The tail pipe of a petrol engine must come off for service. Design the part that joins it to the silencer.

- Pipe: stainless steel, 25.4 mm outside, 1.6 mm wall, permanently joined to this part.
- Silencer: a flat outlet face with a 22.2 mm bore and two M8 threads, 48 mm apart, one each side of the bore.
- The bolts come from the pipe's side, each with a lock washer 13.5 mm across.
- A heat shield stands on two sides, 42 mm from the pipe's axis: one alongside the line of the bolts, one across its end. Keep at least 5 mm away.
- Exhaust heat, engine vibration, rain.
- 150 a year.

Heat and rain rule out paint and plating, and the pipe is stainless, so I use 304 and leave it bare. The two can be TIG welded without a change of alloy.

A flat plate is all the joint needs, so it is laser cut in one pass. I make it 6.35 mm thick: with only two bolts, a thin flange would bow between them and leak.

The outline follows what it has to surround, with a 20 mm radius round the pipe and 11 mm round each bolt. It therefore measures 70 × 40 mm and stays 7 mm from the shield at the end of the bolt line.

The pipe's hole is 25.7 mm, so the tube slips in and can be welded. The bolt holes are 9 mm, which leaves 6.6 mm of metal between each and the pipe.

The part in build123d (millimetres):

```python
"""Exhaust flange."""

import math
from build123d import *

SIDES = (-1, 1)
Z = Vector(0, 0, 1)


def tan(degrees):
    return math.tan(math.radians(degrees))


QUARTER = 6.35
CLEAR = {3: 3.4, 5: 5.5, 6: 6.6, 8: 9, 10: 11, 12: 13.5}  # ISO 273, medium
SLIP = 0.3  # play of a tube or bar in the hole that it is welded into
EXHAUST_BOLTS = 48
TAIL_PIPE = 25.4


def lobe(centre, radius):
    """A corner of an outline that wraps round a circle."""
    return (*centre, radius, "lobe")


def outline(*corners):
    """A face through corners: (a, b) is sharp, (a, b, r) is rounded, lobe() goes round a hole."""
    spots = [Vector(c[0], c[1]) for c in corners]
    hand = math.copysign(1, sum(a.cross(b).Z for a, b in zip(spots, spots[1:] + spots[:1])))
    radii = [c[2] if len(c) == 4 else 0 for c in corners]
    lines = []
    for a, b, ra, rb in zip(spots, spots[1:] + spots[:1], radii, radii[1:] + radii[:1]):
        way, lean = (b - a).normalized(), (ra - rb) / (b - a).length
        out = way * lean + way.cross(Z) * (hand * math.sqrt(1 - lean**2))
        lines.append([a + out * ra, b + out * rb, Z.cross(out) * hand])
    arcs = []
    for corner, before, after in zip(corners, lines[-1:] + lines, lines):
        if len(corner) == 3:
            back = corner[2] * tan(abs(before[2].get_angle(after[2])) / 2)
            before[1], after[0] = before[1] - before[2] * back, after[0] + after[2] * back
        if len(corner) > 2:
            arcs.append(Edge.make_tangent_arc(before[1], before[2], after[0]))
    return Face(Wire.combine(arcs + [Edge.make_line(a, b) for a, b, _ in lines if (b - a).length > 1e-6])[0])


def oval(centres, ear, middle):
    """A two-bolt flange."""
    return outline(lobe((centres / 2, 0), ear), lobe((0, 0), middle), lobe((-centres / 2, 0), ear), lobe((0, 0), middle))


def holes(d, *spots):
    with Locations(*spots):
        Circle(d / 2, mode=Mode.SUBTRACT)


def grid(x_step, y_step, centre=(0, 0)):
    return [(centre[0] + i * x_step / 2, centre[1] + j * y_step / 2) for i in (SIDES if x_step else [0]) for j in (SIDES if y_step else [0])]


with BuildPart() as p:
    with BuildSketch():
        add(Rot(0, 0, 90) * oval(EXHAUST_BOLTS, 11, 20))
        holes(TAIL_PIPE + SLIP, (0, 0))
        holes(CLEAR[8], *grid(0, EXHAUST_BOLTS))
    extrude(amount=-QUARTER)

result = p.part
```
